This piece joins a space arm's elbow drive to its forearm tube and launch lug, round the motor.

Datum: the drive plate, z = 0, on the elbow axis; tube toward +x.
- Plate: 160 mm across; eight M4 on a 151 mm circle from 22.5°, two 4 mm dowels at ±90°.
- Motor: toward -y, its corners 68.2 mm from the axis; 40 mm high.
- Tube: 38.1 mm outside, 35.1 inside, axis at z = 22, end at x = 74. Two 3 mm dowel holes, on ±y, 25 mm from that end. Cables enter it.
- Lug, 24 mm wide, on x = -76: M5 at (y, z) = (-7, 15) and (7, 31); 4 mm dowels at (7, 15) and (-7, 31).
- Cover on z = 44: M3 at (-71.5, ±12) and (70, ±19).

Loads: 82 N m about the axis; at launch 1,000 N across the lug at x = -148. Vacuum, -40 to +60 °C. Four a year.

A ring 44 mm high encloses the motor and puts tube and lug on one level. Its 138 mm bore clears the motor by 0.8 mm. The wall is 2 mm, on a 4 mm flange for the M4 screws.

I mill it from a 7075-T6 block: ring from both faces, socket from its end. Four a year pay for no casting pattern.

The tube is bonded over 48 mm in a 38.4 mm bore, which leaves 0.15 mm for adhesive. Two 3 mm dowels clock it, and two 2 mm holes let adhesive in and air out. Behind the tube's end a 30 mm passage takes the cables. The socket is 43.5 mm outside; 82 N m gives about 29 MPa in the section through the dowel holes.

Opposite, the wall thickens to 9 mm with a flat inside, so the lug's M5 heads seat squarely. This pad and the socket's root hold the cover's threads. Launch bending of the thin ring beside the pad is still to be tested.

The part in build123d (millimetres):

```python
"""Lower elbow fitting."""

import math
from collections import namedtuple
from build123d import *

TIGHT = 0.02  # the interference of a press fit
SLIP = 0.02  # the play of a dowel in the piece that it locates
LEAD = 0.5  # lead-in chamfer
PITCH = {2.5: 0.45, 3: 0.5, 4: 0.7, 5: 0.8, 6: 1}
CORE = {2.5: 2.05, 3: 2.5, 4: 3.3, 5: 4.2, 6: 5}
CLEAR = {2.5: 2.9, 3: 3.4, 4: 4.5, 5: 5.5, 6: 6.6, 8: 9}
SINK = 6.72  # head of an M3 countersunk screw, ISO 10642
UP, DOWN = (0, 0, 1), (0, 0, -1)
Holes = namedtuple("Holes", "kind d depth at way blind", defaults=[DOWN, False])


def polar(r, angle, z=0):
    return (r * math.cos(math.radians(angle)), r * math.sin(math.radians(angle)), z)


def circle_of(count, pcd, z, start=0):
    return [polar(pcd / 2, start + 360 * k / count, z) for k in range(count)]


def at_level(places, z):
    return [(p[0], p[1], z) for p in places]


RIM_D = 160
DRUM_FLANGE = 8
DRUM_REAR = 19
DRUM_PCD = 151
DRUM_BOLTS = circle_of(8, DRUM_PCD, 0, 22.5)
DOWEL = 4
CAN_BORE = 138
CAN_FLANGE = 4
LOWER_SOCKET, LOWER_NECK, LOWER_BORE, LOWER_WAY = 44, 43.5, 38.4, 30
TUBE_PIN, TUBE_PIN_AT, GLUE_HOLE = (3, 6), 25, 2  # the dowels; they and the holes lie so far from the tube's end
PAN_CORNER = 10
RING_D, RING_ROOT, RING_STOP, RING_END, RING_FILLET = 142, 82, 74, 122, 6.5  # the lower elbow fitting and its socket
CONE_BOLTS = [(x, side * y, 0) for x, y in ((-71.5, 12), (70, 19)) for side in (-1, 1)]
STUB_PAD, STUB_FLAT, STUB_W = 76, 67, 24
STUB_BOLTS, STUB_DOWELS = [(7, 7), (-7, -9)], [(-7, 7), (7, -9)]  # for the lug, from the tube's axis: toward -y, and toward the plate
FROM_TOP = (Align.CENTER, Align.CENTER, Align.MAX)


def chamfered(outline):
    """The (radius, z) corners of a turned outline of (diameter, z) or (diameter, z, chamfer)."""
    points, out = [Vector(p[0] / 2, p[1]) for p in outline], []
    for k, corner in enumerate(outline):
        here, sides = points[k], (points[k - 1], points[(k + 1) % len(points)])
        out += [here + (side - here).normalized() * corner[2] for side in sides] if len(corner) > 2 else [here]
    return [(p.X, p.Y) for k, p in enumerate(out) if (p - out[k - 1]).length > 1e-6]


def half_section(outline):
    with BuildSketch(Plane.XZ) as sketch:
        with BuildLine():
            Polyline(*chamfered(outline), close=True)
        make_face()
    return sketch.sketch


def drill(*patterns):
    """Cuts patterns of holes into the piece in hand. Threads are plain, at their major diameter."""
    for holes in patterns:
        with Locations(*[Plane(origin=p, z_dir=-Vector(holes.way)).location for p in holes.at]):
            Cylinder(holes.d / 2, holes.depth, align=FROM_TOP, mode=Mode.SUBTRACT)
            if holes.kind == "tap" and holes.blind:
                Cylinder(CORE[holes.d] / 2, holes.depth + 3 * PITCH[holes.d], align=FROM_TOP, mode=Mode.SUBTRACT)
            if holes.kind == "ream" and holes.blind:
                Cylinder(holes.d / 2 - 0.05, holes.depth + 1, align=FROM_TOP, mode=Mode.SUBTRACT)
            if holes.kind == "sink":
                Cone(holes.d / 2, SINK / 2, (SINK - holes.d) / 2, align=FROM_TOP, mode=Mode.SUBTRACT)


def turned(outline, *patterns):
    with BuildPart() as piece:
        revolve(half_section(outline), Axis.Z)
        drill(*patterns)
    return piece.part


def clearance(taps, z, depth, way=DOWN, kind="drill"):
    """The clearance holes over a pattern of tapped ones."""
    return Holes(kind, CLEAR[taps.d], depth, at_level(taps.at, z), way)


def cuff(radius, start, end, plane=Plane.YZ):
    with BuildPart() as body:
        with BuildSketch(plane.offset(start)):
            Circle(radius)
        extrude(amount=end - start)
    return body.part


FAR = 300
DRUM_TAPS = Holes("tap", 4, DRUM_FLANGE, at_level(DRUM_BOLTS, DRUM_REAR))


def socket_outline(bore, way, stop, end, way_from):
    """What is bored out of a socket."""
    return [(0, way_from), (way, way_from), (way, stop), (bore, stop), (bore, end - LEAD), (bore + 2 * LEAD, end), (0, end)]


def socket_holes(middle, outside, bore):
    """Through a socket's wall, about a plane that is square to the tube: the dowels' along its x, the adhesive's along its y."""
    return [Holes(kind, d, (outside - bore) / 2 + 0.5, [tuple(middle.origin + side * way * outside / 2)], tuple(-side * way))
            for kind, d, way in (("ream", TUBE_PIN[0] - TIGHT, middle.x_dir), ("drill", GLUE_HOLE, middle.y_dir)) for side in (-1, 1)]


RING_AXIS = LOWER_SOCKET / 2
RING_HOLES = [clearance(DRUM_TAPS, 0, CAN_FLANGE, UP), Holes("ream", DOWEL + SLIP, CAN_FLANGE, circle_of(2, DRUM_PCD, 0, 90), UP)]
RING_CROSS_HOLES = [Holes(kind, d, STUB_PAD - STUB_FLAT, [(-STUB_PAD, -y, RING_AXIS - z) for y, z in places], (1, 0, 0))
                    for kind, d, places in (("drill", CLEAR[5], STUB_BOLTS), ("ream", DOWEL + SLIP, STUB_DOWELS))]
RING_SOCKET_HOLES = socket_holes(Plane(origin=(RING_STOP + TUBE_PIN_AT, 0, RING_AXIS), x_dir=(0, 1, 0), z_dir=(1, 0, 0)), LOWER_NECK, LOWER_BORE)
CONE_TAPS = Holes("tap", 3, 6.5, at_level(CONE_BOLTS, LOWER_SOCKET), DOWN, True)


def ring_outside(d):
    """The outside of the ring or of its flange, with the socket's root and the launch lug's pad."""
    with BuildSketch() as outline:
        Circle(d / 2)
        Rectangle(RING_ROOT, LOWER_SOCKET, align=(Align.MIN, Align.CENTER))
        Rectangle(STUB_PAD, STUB_W + 8, align=(Align.MAX, Align.CENTER))
        fillet([v for v in outline.vertices() if abs(Vector(v).length - d / 2) < 0.01 and abs(v.Y) > 1], RING_FILLET)
    return outline.sketch


def ring_room():
    with BuildSketch() as room:
        Circle(CAN_BORE / 2)
        with Locations((-STUB_FLAT, 0)):
            Rectangle(10, FAR, align=(Align.MAX, Align.CENTER), mode=Mode.SUBTRACT)
        fillet(room.vertices().group_by(Axis.X)[0], PAN_CORNER)
    return room.sketch


across = Plane(origin=(0, 0, RING_AXIS), x_dir=(0, 1, 0), z_dir=(1, 0, 0))
with BuildPart() as fitting:
    extrude(ring_outside(RIM_D), CAN_FLANGE)
    extrude(ring_outside(RING_D), LOWER_SOCKET)
    add(cuff(LOWER_NECK / 2, RING_ROOT, RING_END, across))
    extrude(ring_room(), LOWER_SOCKET, mode=Mode.SUBTRACT)
    add(across.location * turned(socket_outline(LOWER_BORE, LOWER_WAY, RING_STOP, RING_END, STUB_FLAT - 2)), mode=Mode.SUBTRACT)
    drill(*RING_HOLES, *RING_CROSS_HOLES, *RING_SOCKET_HOLES, CONE_TAPS)

result = fitting.part
```
